- Five of the 26 bars of an ornamental birdcage look like rope. Each is two round wires wound about each other; this is one of the two, and its partner runs half a turn away from it.
- The bar's centre line stands 64 mm from the cage's axis. It rises straight from z = 70.3 to 196.75 mm, then curves inward on a 64 mm radius until it is 12 mm from the axis.
- Both wires together pass through a 2.4 mm hole in the ring at the foot and another in a hoop at z = 190 to 193. It has to be held at both, and at the top against a domed washer. Ring, hoop and washer are brass.
- Load: lifting the cage with 50 N puts about 2 N on each bar, shared by both wires.
- 1,000 a year, for indoor use.

The 2.4 mm hole sets the size. Two wires of 1.1 mm, each centred 0.58 mm from the bar's line, measure 2.26 mm over both. That leaves 0.06 mm between the wires and a thin gap in the hole for solder.

I use brass wire, which solders readily to ring and hoop. One newton on 0.95 mm² is about 1 MPa, but the pull also bends the curved top. With the bar free to tilt at the hoop and held square at the washer, the moment is largest at the washer: about 0.21 × 2 N × 64 mm = 27 N mm, half of it on each wire. On a section modulus of 0.13 mm³ that is about 100 MPa. Brass wound this tightly is work-hardened to well over 200 MPa, so it holds about twice the load. It must be soft-soldered, since brazing heat would anneal it and take that margin away.

The centre line is 215 mm long. I give it 28 whole turns, left-handed, about 7.7 mm each, which reads as rope from across a room. The two wires are twisted together straight, and the pair is then bent round a former to the curve of the dome. With that curve already in them they could not be wound into each other without being bent out of shape. The helix keeps the same radius from foot to tip, so the pair fills both holes alike.

The part in CadQuery (millimetres):

```python
"""Second strand. The origin is the foot of the bar's centre line, at z = 70.3 in the cage; the cage's axis is at x = -64."""

import math
import cadquery as cq


def polar(r, angle, about=(0, 0)):
    return about[0] + r * math.cos(math.radians(angle)), about[1] + r * math.sin(math.radians(angle))


BAR_CIRCLE_R = 64
STRAND_D = 1.1
LAY = 7.6
STRAND_R = 0.58
BAR_Z, DOME_Z, BAR_END_R, TWIST_RISE = 70.3, 196.5, 12, 0.25
DOME_ANGLE = math.degrees(math.acos(BAR_END_R / BAR_CIRCLE_R))


def bar_point(length, rise=0):
    """The point of a bar's centre line at that length from its foot, and the way out of the cage there."""
    straight = DOME_Z + rise - BAR_Z
    angle = max(length - straight, 0) / BAR_CIRCLE_R
    out = cq.Vector(math.cos(angle), 0, math.sin(angle))
    return cq.Vector(-BAR_CIRCLE_R, 0, min(length, straight)) + out * BAR_CIRCLE_R, out


def bar_length(rise=0):
    return DOME_Z + rise - BAR_Z + math.radians(DOME_ANGLE) * BAR_CIRCLE_R


TWISTS = round(bar_length(TWIST_RISE) / LAY)


def strand_point(side, turns):
    middle, out = bar_point(bar_length(TWIST_RISE) * turns / TWISTS, TWIST_RISE)
    x, y = polar(side * STRAND_R, -90 - 360 * turns)
    return middle + out * x + cq.Vector(0, y, 0)


def strand_line(side):
    """One of the two wires of a twisted bar: a left-hand helix about the bar's centre line."""
    line = cq.Edge.makeSpline([strand_point(side, k / 8) for k in range(8 * TWISTS + 1)])
    cuts = [line.paramAt(k / TWISTS) for k in range(TWISTS + 1)]
    return cq.Wire.assembleEdges([line.trim(u0, u1) for u0, u1 in zip(cuts, cuts[1:])])


line = strand_line(-1)

result = (
    cq.Workplane(cq.Plane(origin=line.positionAt(0), normal=line.tangentAt(0)))
    .circle(STRAND_D / 2)
    .sweep(line, transition="transformed")
)
```
